Rocket pods hang on both sides of a turning post on a toy rover, and I'd like one tool to serve both sides. That makes 100,000 a year.

Datum: pod centre, mouth toward -x, the post toward +y, z up. The post's face is at y 5.3 and spans x -7.6 to 7.6. It has two ribbed sockets for 3 mm pegs, 3 deep, at x 0, z ±5. A separate piece with the rocket tips plugs into the mouth at x -10.2, with a spigot 7.3 × 18 mm and 2.8 long.

The launcher turns all the way round about a vertical axis at x 0, y 10. Nothing on the pod may pass 22 mm from that axis, where a flagpole stands, or reach lower than z -12.4, where the deck fittings begin. Only hands load it. Dry use.

Turning the pod over about its long axis makes the other hand, so everything that mates is symmetrical about z 0: both pegs and the mouth. One mould then does both sides.

It is ABS, parted down its middle, with a single slide that forms the inside from the mouth. The room narrows in steps toward the closed rear, so the slide pulls free. The walls are mostly 1.5 to 2 mm thick, and small crush ribs in the mouth grip the spigot of the rocket tips.

The body is 10.6 mm wide and 20.8 high, with a groove along it that suggests two tubes. Two straps stand 0.8 mm proud at the sides, in front of the post and behind it, so they never touch its face. Over the straps the pod reaches z -11.3, 1.1 mm above the fittings below. The pegs are 2.8 mm long and stop short of the socket floors.

The model, in build123d:

```python
"""Pod. As on the left; turned over, it serves on the right."""

import math
from build123d import *

WALL = 1.4
DRAFT = 1
PEG = 3
LEAD_IN = 0.3
SLIP = 0.06
BITE, RIB_D = 0.1, 0.6  # how far the crush ribs stand into the spigot on each side, and their diameter
POD_HALF = 5.3
POD_HIGH = 10.4
POD_FRONT = -10.2
POD_REAR = 15
POD_PEGS = [(0, -5), (0, 5)]
POD_MOUTH = (POD_HALF - 1.65, POD_HIGH - WALL)


def side(out):
    """So far out on the left, facing outward: x to the right, z up."""
    return Plane.XZ.offset(out)


def across(x):
    return Plane.YZ.offset(x)


def polar(r, angle, at=(0, 0)):
    return at[0] + r * math.cos(math.radians(angle)), at[1] + r * math.sin(math.radians(angle))


def outline(corners, r=0):
    """A polygon; a corner's third number is its own radius."""
    with BuildSketch() as sketch:
        Polygon(*[c[:2] for c in corners], align=None)
        for c in corners:
            if radius := c[2] if len(c) > 2 else r:
                fillet(sketch.vertices().sort_by_distance((*c[:2], 0))[0], radius)
    return sketch.sketch


def rect(u0, u1, v0, v1, r=0):
    return outline([(u0, v0), (u1, v0), (u1, v1), (u0, v1)], r)


def centred(u, v, r=0):
    return rect(-u, u, -v, v, r)


def discs(d, *centres):
    with BuildSketch() as sketch:
        with Locations(*(centres or [(0, 0)])):
            Circle(d / 2)
    return sketch.sketch


def slot(a, b, width):
    with BuildSketch() as sketch:
        SlotCenterPoint(((a[0] + b[0]) / 2, (a[1] + b[1]) / 2), b, width)
    return sketch.sketch


def prism(plane, sketch, height, taper=0, edge=0):
    """The sketch drawn out from the plane (backward if negative), narrowing by the taper, its far edge rounded."""
    with BuildPart() as part:
        extrude(sketch, abs(height), dir=(0, 0, 1))
        if taper:
            add([solid.draft(solid.faces().sort_by(Axis.Z)[1:-1], Plane.XY, taper) for solid in part.solids()], mode=Mode.REPLACE)
        if edge:
            fillet(part.edges().group_by(Axis.Z)[-1], edge)
    return plane.location * (part.part if height > 0 else part.part.mirror(Plane.XY))


def pad(*args, **kwargs):
    add(prism(*args, **kwargs))


def pocket(*args, **kwargs):
    add(prism(*args, **kwargs), mode=Mode.SUBTRACT)


def revolved(plane, profile):
    """A profile of (radius, height) revolved about the plane's normal."""
    with BuildPart() as part:
        revolve(Plane.XZ * outline(profile), Axis.Z)
    return plane.location * part.part


def turned(plane, profile, places=((0, 0),), mode=Mode.ADD):
    shape = revolved(Plane.XY, profile)
    add([plane.location * Pos(*at) * shape for at in places], mode=mode)


def pegs(plane, places, length, d=PEG):
    lead = math.copysign(LEAD_IN, length)
    turned(plane, [(0, 0), (d / 2, 0), (d / 2, length - lead), (d / 2 - LEAD_IN, length), (0, length)], places)


def ribbed_mouth(u, v):
    """For a spigot of these half sizes: two crush ribs on each side."""
    out = RIB_D / 2 - BITE
    with BuildSketch() as sketch:
        add(centred(u + SLIP, v + SLIP, 0.6))
        add(discs(RIB_D, *[at for a in (-1, 1) for b in (-1, 1) for at in ((a * (u + out), b * v / 2), (a * u / 2, b * (v + out)))]), mode=Mode.SUBTRACT)
    return sketch.sketch


def pod_room():
    with BuildPart() as room:
        pad(across(POD_FRONT), ribbed_mouth(*POD_MOUTH), 3)
        pad(across(POD_FRONT + 3), centred(POD_MOUTH[0] - 0.12, POD_MOUTH[1] - 0.12, 0.6), 16.5, DRAFT)
        pad(across(POD_FRONT + 19.5), centred(POD_MOUTH[0] - 0.45, POD_MOUTH[1] - 0.45, 0.5), POD_REAR - POD_FRONT - 19.5 - WALL, DRAFT)
    return room.part


with BuildPart() as pod:
    for way in (-1, 1):
        pad(side(0), rect(POD_FRONT + 1, 9.5, -POD_HIGH, POD_HIGH), way * POD_HALF, DRAFT, 0.6)
        pad(side(0), rect(9, POD_REAR, 0.3 - POD_HIGH, POD_HIGH - 0.3, 0.8), way * (POD_HALF - 0.5), DRAFT, 0.6)
    for x0, x1, half in ((POD_FRONT + 1, 9.5, POD_HALF), (9.5, POD_REAR, POD_HALF - 0.5)):  # the groove between the two tubes
        pocket(across(x0), outline([(-half + 0.45, 0), (-half - 0.1, 0.55), (-half - 0.1, -0.55)]), x1 - x0)
    for x in (POD_FRONT, 8.5):  # straps
        for way in (-1, 1):
            pad(side(0), rect(x, x + 2.3, -POD_HIGH - 0.9, POD_HIGH + 0.9, 0.6), way * (POD_HALF + 0.8), DRAFT, 0.5)
    for x in (-4.7, -0.1, 4.5):
        for z in (-5.1, 5.1):
            pocket(side(POD_HALF), slot(polar(2.4, 120, (x, z)), polar(2.4, -60, (x, z)), 2.6), -0.6, 10)
    add(pod_room(), mode=Mode.SUBTRACT)
    pegs(side(-POD_HALF), POD_PEGS, -2.8)

result = pod.part
```
